- Carries the roller by which a hand latch draws an oven door shut. It sits outside on the door's right side.
- Datum: the door's side face, the body's front plane (y 0, positive backward) and half the door's height (z 0).
- Roller: 16 mm in diameter, 8 mm wide, centred at y -27, z 2. It turns on a pin with an M6 thread 10.5 mm long, whose shoulder bears on the keeper.
- The latch's cam works from 15.2 to 24.7 mm off the side face and swings across the keeper.
- The side is flat from y -55 back. Behind its thin skin a steel bar, 7.9 mm thick, runs from y -52 to -11 and can take screws. The latch's base on the body begins at y 3.
- The cam pulls the roller backward with 200 N, or about 400 N if the lever is forced with 100 N.
- Hands touch it; it is in plain sight.
- 450 a year.

Thickness decides this part, because it places the roller in the cam's path. On 12.7 mm plate the roller stands from 12.7 to 20.7 mm and meets the cam over 5.5 mm. On 6.35 mm plate it would end at 14.4 mm and miss the cam. The same thickness holds the pin's 10.5 mm thread without reaching the door's skin.

Four M5 screws go into the bar, 25 x 58 mm apart around the roller. A pull of 400 N acts 18 mm off the door, in the middle of that contact, and tips the keeper about its rear edge. The front pair, 35 mm away, holds it with 400 x 18 / 35 = 206 N, or 103 N a screw.

The heads are countersunk, since the cam passes only 2.5 mm above the face. The outline, 45 x 78 mm with R4 corners, leaves 10 mm round each screw's centre.

It is laser cut from 304 and polished, so there is no paint for hands to wear off.

The part in OpenSCAD (millimetres):

```openscad
// Latch keeper.

$fn = 96;

PLATE_13 = 12.7;
CLEAR_5 = 5.5;
DOOR_BACK = -10;
ROLLER = [-27, 2];  // behind the lever
KEEPER = [[-55, DOOR_BACK], [-37, 41]];
LATCH_PLATE_R = 4;
KEEPER_SCREWS = [for (y = [-45, -20], z = [-27, 31]) [y, z]];
eps = 0.01;

module between(us, vs, r) {
    translate([us[0], vs[0]])
        offset(r) offset(delta = -r)
            square([us[1] - us[0], vs[1] - vs[0]]);
}

module drill(d, thickness) {
    translate([0, 0, -eps])
        cylinder(d = d, h = thickness + 2 * eps);
}

// Hole for an ISO 10642 screw, its head at the top face.
module countersunk(d, clear, thickness) {
    head_r = 1.12 * d;
    drill(clear, thickness);
    translate([0, 0, thickness - head_r])
        cylinder(r1 = 0, r2 = head_r + eps, h = head_r + eps);
}

// Drawn in (y, z), thickness along x
rotate([90, 0, 90])
    difference() {
        linear_extrude(PLATE_13)
            between(KEEPER[0], KEEPER[1], LATCH_PLATE_R);
        for (place = KEEPER_SCREWS)
            translate(place) countersunk(5, CLEAR_5, PLATE_13);
        translate(ROLLER) drill(6, PLATE_13);
    }
```
